Design the window for the signal lamp of a 230 V cabinet heater. It shows red when the thermostat calls for heat, and must be seen from the cabinet door, also at an angle. It also keeps fingers off the lamp.

All heights are above the rim of the lamp holder, and everything is on one axis.

- Holder: the part stands on its flat rim, 6.4 mm inside and 9.3 mm outside.
- Lamp: an LED dome, 5 mm in diameter, reaches up to 5.8 mm. A fingertip on the window must not press on its top.
- Cover: a round hole starts at 1.8 mm, where it is 8.2 mm wide, and narrows to 8.1 mm at the outside. The outer surface is at 10.2 mm on the axis and slopes by about 10°. The part may stand at most 0.5 mm above it.
- Assembly: the part is set on the holder, then the cover is lowered over it. The closed cover must keep it in.
- Surroundings: -45 to +70 °C, with condensation.
- Quantity: 20,000 a year.

This is a window, a barrier and a loose part that the cover must trap, so I made it a flanged cap in one piece. It is injection moulded in red translucent polycarbonate, which passes the light and stays tough in the cold.

The flange is 10.5 mm across and cannot pass the 8.2 mm hole. At 1.3 mm thick it leaves 0.5 mm under the cover, so the cover closes without squeezing it. A finger's push goes down the side wall into the holder's rim.

The body is 7.6 mm in diameter, about 0.3 mm clear of the hole all round. Its R1.2 top edge guides the cover over it. At 9.6 mm high, it ends 0.6 mm below the cover's surface on the axis when seated. Slid out by its 0.5 mm of play, it stands about 0.4 mm proud on the low side.

Inside, a 5.3 mm bore clears the LED's sides by just over 0.1 mm, so the loose lens may rest lightly on them. Its roof starts 1.8 mm above the dome. Two 0.35 mm steps in that roof spread the light sideways, and leave the roof 1.3 mm thick at its thinnest.

Body and bore both narrow upward by 0.5° a side, so the mould parts at the foot and needs no slides.

The model, in build123d:

```python
"""Lens."""

from build123d import *

LENGTH = 160
WALL = 2.5
DRAFT = 0.5
LENS_D = 7.6
LENS_H = 9.6
FLANGE_D = 10.5
FLANGE_T = 1.3
CUT = Mode.SUBTRACT


def pad(size, start, end, at=((0, 0),), draft=0, r=0, root=0, axis="z", mode=Mode.ADD):
    """Bosses or pockets along z or y, narrowing by their draft from start to end. size: a diameter, two sides or a sketch; root: the fillet round the foot."""
    with BuildPart() as one:
        with BuildSketch():
            if isinstance(size, Sketch):
                add(size)
            elif isinstance(size, tuple):
                RectangleRounded(*size, r) if r else Rectangle(*size)
            else:
                Circle(size / 2)
        extrude(amount=abs(end - start), taper=draft)
        if root:
            Box(LENGTH, LENGTH, WALL, align=(Align.CENTER, Align.CENTER, Align.MAX))
            fillet(one.faces().filter_by(Plane.XY).sort_by(Axis.Z)[1].inner_wires().edges(), root)
            split(bisect_by=Plane.XY)
    way = end - start
    planes = [Plane((u, v, start), (1, 0, 0), (0, 0, way)) if axis == "z" else Plane((u, start, v), (1, 0, 0), (0, way, 0)) for u, v in at]
    add([plane * one.part for plane in planes], mode=mode)


with BuildPart() as lens:
    pad(FLANGE_D, 0, FLANGE_T)
    pad(LENS_D, FLANGE_T, LENS_H, draft=DRAFT)
    fillet(lens.edges().sort_by(Axis.Z)[-1], 1.2)
    pad(5.3, 0, LENS_H - 2, draft=DRAFT, mode=CUT)
    for k, ring in enumerate((3.8, 2.2), 1):  # steps that spread the light
        pad(ring, 0, LENS_H - 2 + 0.35 * k, mode=CUT)

result = lens.part
```
